A quick-release clamp on a drone's boom closes with a claw: two aluminium side plates, each 1.9 mm thick, that straddle 12 mm wide clamp parts with 0.1 mm free on each side. This part is the pivot at either end of the claw, where plates and clamp parts all have 4.0 mm holes. The claw pulls with up to 400 N when someone lifts the loaded drone by one motor, and swings by hand at every set-up, in rain and dust. One plate may be fixed to its pivots on the bench, but the other has to go on last, over both pivots at once, and be held by an M3 lock nut 4 mm high on a washer 3.2 x 6.5 x 1 mm. 1,600 a year.

Two pivots can be pressed into one plate, but a second plate pressed over both would be hard to start and to remove. So the pin has two diameters, like a chain's joining link. Under the head it is 4.03 mm for a press fit in the first plate; the rest is 3.96 mm, which turns in the clamp parts and lets the second plate slip on.

The shoulder is 16 mm long, the full width over both plates. The nut clamps its washer against the shoulder's end, so it can't squeeze the claw tight. The M3 thread is 5.8 mm long, enough for washer and nut with 0.8 mm over. Its runout groove is 2.3 mm across and lies under the washer.

In double shear 400 N gives 200 N on 12.3 mm², or 16 MPa. Bending loads the pin harder. Each plate's 200 N acts 7.05 mm from the pin's middle, and the clamp part's half of the load 3 mm from it, which makes 200 x 4.05 = 810 N mm. On a section modulus of 6.1 mm³ that is 133 MPa. Stainless steel 303 yields at about 240 MPa, so it holds 1.8 times over, and it turns freely. The 6.5 mm head has a slot to hold the pin while the nut is tightened.

CAD program (build123d, mm):

```python
"""Claw pin."""

from build123d import *

CLAMP_W = 12
PIN_D = 4
PIN_PLAY = 0.04
CLAW_T, CLAW_GAP = 1.9, 0.1
CLAW_NECK = PIN_D + 0.03                      # as in a chain's joining link, the pins are pressed into one plate and the other slips on
PIN_HEAD, PIN_THREAD, PIN_RELIEF, PIN_SLOT = (6.5, 1.5), 5.8, (2.3, 1.1), (0.8, 0.7)


def slab(sketch, low, high, plane=Plane.XY, mode=Mode.ADD):
    """Extrudes a sketch between two heights over a plane."""
    extrude(plane.offset(low) * sketch, high - low, dir=plane.z_dir, mode=mode)


def ring(outer, inner=0):
    with BuildSketch() as sketch:
        Circle(outer)
        if inner:
            Circle(inner, mode=Mode.SUBTRACT)
    return sketch.sketch


def pad(w, h, r=0, at=((0, 0),)):
    with BuildSketch() as sketch:
        with Locations(*at):
            RectangleRounded(w, h, r) if r else Rectangle(w, h)
    return sketch.sketch


def turned(points, mode=Mode.ADD):
    """Revolves an outline of (radius, height) about z."""
    with BuildSketch(Plane.XZ) as outline:
        Polygon(*points, align=None)
    revolve(outline.sketch, Axis.Z, mode=mode)


CLAW_W = CLAMP_W + 2 * (CLAW_T + CLAW_GAP)


def pin_outline(head, length, thread, neck=None):
    """A shoulder pin from its M3 tip up to its head, whose underside is z = 0."""
    r, tip = (PIN_D - PIN_PLAY) / 2, -length - thread
    under_head = [(r, -CLAW_T), (neck / 2, 0.4 - CLAW_T), (neck / 2, 0)] if neck else [(r, 0)]
    return [(1.1, tip), (1.5, tip + 0.4), (1.5, -length), (r - 0.2, -length), (r, 0.2 - length), *under_head, (head[0] / 2, 0),
            (head[0] / 2, head[1] - 0.4), (head[0] / 2 - 0.4, head[1])]


head = PIN_HEAD
length = CLAW_W
thread = PIN_THREAD
neck = CLAW_NECK

with BuildPart() as pin:
    turned([(0, -length - thread), *pin_outline(head, length, thread, neck), (0, head[1])])
    slab(ring(PIN_D / 2, PIN_RELIEF[0] / 2), -length - PIN_RELIEF[1], -length, mode=Mode.SUBTRACT)
    slab(pad(2 * head[0], PIN_SLOT[0]), head[1] - PIN_SLOT[1], head[1], mode=Mode.SUBTRACT)

result = pin.part
```
